Please design the end shield on the wheel side of our wheel motor. It closes the housing, holds the axle's outer bearing and carries the shaft seal. We need 3,000 a year.

Measure from the joint face. The housing has an 82 mm bore, an outline of 93 mm diameter with four corner ears, and M4 threads at ±36, ±36 mm. The bearing is 15 x 32 x 9, and its outer side lies 3 mm outside the joint; a spring pushes it outward with 50 N. The seal is 15 x 26 x 7, its outer side 11 mm out. Bearing and bore must share one axis.

Inside, the windings begin 6.5 mm deep and the rotor 8 mm deep. Outside, the wheel turns 9 mm out beyond radius 54, and 13 mm out nearer the axle. The bearing brings about 510 N radially. The floor is dusty.

At 3,000 a year the outline, hub and ribs are worth a die, so the shield is an A380 die casting. Only the surfaces that locate something are turned, all in one chucking, which puts spigot, bearing seat and seal seat on one axis.

The 81.96 mm spigot enters the housing by 3 mm with 0.04 mm of play. The bearing seat is 32.02 mm, so the standing ring slides in, and it ends at a shoulder 3 mm outside the joint that takes the spring's push. A 40 mm hub reaches 6 mm inward round the bearing and stays 2 mm clear of the rotor. At 510 N over 32 x 9 mm the seat sees under 2 MPa. Four ribs tie the hub to the spigot behind a 4 mm flange.

Outside, a 34 mm collar holds the seal and ends at 11 mm, clear of the wheel. A sharp outer edge on the seal seat can shave the seal's rubber as it is pressed in, so that edge has a lead-in 1 mm long at 20 degrees, which opens it to 26.7 mm and leaves 6 mm of straight seat round the seal; a back-chamfering tool can cut it through the bore in the same chucking. The four screw holes are cast with draft and narrow to 4.5 mm.

CAD program (CadQuery, mm):

```python
"""Outer shield."""

import math
import cadquery as cq

CLEAR = {3: 3.4, 4: 4.5, 5: 5.5, 6: 6.6}  # clearance holes
HOUSING_R = 46.5
EAR_AT = 36
EAR_R = 5.5
COIL_ROOM_D = 82
SHIELD_T, SPIGOT_H, SPIGOT_T, SPIGOT_PLAY = 4, 3, 3, 0.04
SHIELD_HUB_D, SHIELD_HUB_H, SEAL_HUB_D, SEAL_HUB_Z = 40, 6, 34, 11
WHEEL_BEARING = (15, 32, 9, 20.4)  # 6002: bore, outside, width, inner ring
BEARING_SLIDE = 0.02
SHIELD_SEAT_D = WHEEL_BEARING[1] + BEARING_SLIDE
SEAT_Z = WHEEL_BEARING[2] - SHIELD_HUB_H  # the floor of the bearing seat
SEAL_D = 26
SEAL_LEAD_L, SEAL_LEAD_SLOPE = 1, 20  # lead-in at the seal seat's outer edge, which keeps it from shaving the rubber
LEAD_IN, CAST_R = 0.5, 0.8


def motor_outline():
    """The round housing with four ears, blended by arcs of radius 10."""
    blend = 10
    side = EAR_AT + EAR_R
    blend_x = side + blend
    blend_y = math.sqrt((HOUSING_R + blend) ** 2 - blend_x**2)
    k = HOUSING_R / (HOUSING_R + blend)
    px, py = k * blend_x, k * blend_y  # where the blend meets the housing circle

    outline = cq.Workplane("XY").moveTo(px, -py)
    for c, s in ((1, 0), (0, 1), (-1, 0), (0, -1)):

        def turn(x, y):
            return (c * x - s * y, s * x + c * y)

        outline = (
            outline.threePointArc(turn(HOUSING_R, 0), turn(px, py))
            .tangentArcPoint(turn(side, blend_y), relative=False)
            .lineTo(*turn(side, EAR_AT))
            .tangentArcPoint(turn(EAR_AT, side), relative=False)
            .lineTo(*turn(blend_y, side))
            .tangentArcPoint(turn(py, px), relative=False)
        )
    return outline.close()


def shield_blank(spigot_d, hub_h):
    """Flange, spigot, bearing hub and ribs. z = 0 meets the housing."""
    flange = motor_outline().extrude(SHIELD_T, taper=3)
    spigot = (
        cq.Workplane("XY")
        .circle(spigot_d / 2)
        .extrude(-SPIGOT_H)
        .faces("<Z")
        .edges()
        .chamfer(LEAD_IN)
    )
    recess = (
        cq.Workplane("XY", origin=(0, 0, -SPIGOT_H))
        .circle(spigot_d / 2 - SPIGOT_T)
        .extrude(SPIGOT_H, taper=6)
    )
    hub = cq.Workplane("XY").circle(SHIELD_HUB_D / 2).extrude(-hub_h, taper=4)
    ribs = (
        cq.Workplane("XY")
        .polarArray((SHIELD_HUB_D + spigot_d - 2 * SPIGOT_T) / 4, 45, 360, 4)
        .rect((spigot_d - SHIELD_HUB_D) / 2, 3)
        .extrude(0.5 - SPIGOT_H, taper=6)
    )
    shield = flange.union(spigot).cut(recess).union(hub).union(ribs)
    pockets = shield.faces("|Z").filter(
        lambda f: abs(f.Center().z) < 0.01 and 10 < f.Center().Length < spigot_d / 2
    )
    return pockets.edges().fillet(CAST_R)


def ear_holes():
    return (
        cq.Workplane("XY", origin=(0, 0, -1))
        .rarray(2 * EAR_AT, 2 * EAR_AT, 2, 2)
        .circle((CLEAR[4] + 0.8) / 2)
        .extrude(SHIELD_T + 1, taper=4.5)
    )


def shield_bore(hub_h, top):
    """Seat of the 6002 bearing and, behind its shoulder, of the seal."""
    r0, r1, z0, z1 = SHIELD_SEAT_D / 2, SEAL_D / 2, -hub_h, SEAT_Z
    edge = r1 + SEAL_LEAD_L * math.tan(math.radians(SEAL_LEAD_SLOPE))
    return (
        cq.Workplane("XZ")
        .polyline([(0, z0), (r0 + LEAD_IN, z0), (r0, z0 + LEAD_IN), (r0, z1), (r1, z1), (r1, top - SEAL_LEAD_L), (edge, top), (0, top)])
        .close()
        .revolve(360, (0, 0, 0), (0, 1, 0))
    )


OUTER_SPIGOT_D = COIL_ROOM_D - SPIGOT_PLAY

seal_hub = (
    cq.Workplane("XY", origin=(0, 0, SHIELD_T))
    .circle(SEAL_HUB_D / 2)
    .extrude(SEAL_HUB_Z - SHIELD_T, taper=3)
)

result = (
    shield_blank(OUTER_SPIGOT_D, SHIELD_HUB_H)
    .union(seal_hub)
    .edges(cq.selectors.NearestToPointSelector((0, 0, SHIELD_T)))
    .fillet(CAST_R)
    .cut(ear_holes())
    .cut(shield_bore(SHIELD_HUB_H, SEAL_HUB_Z))
)
```
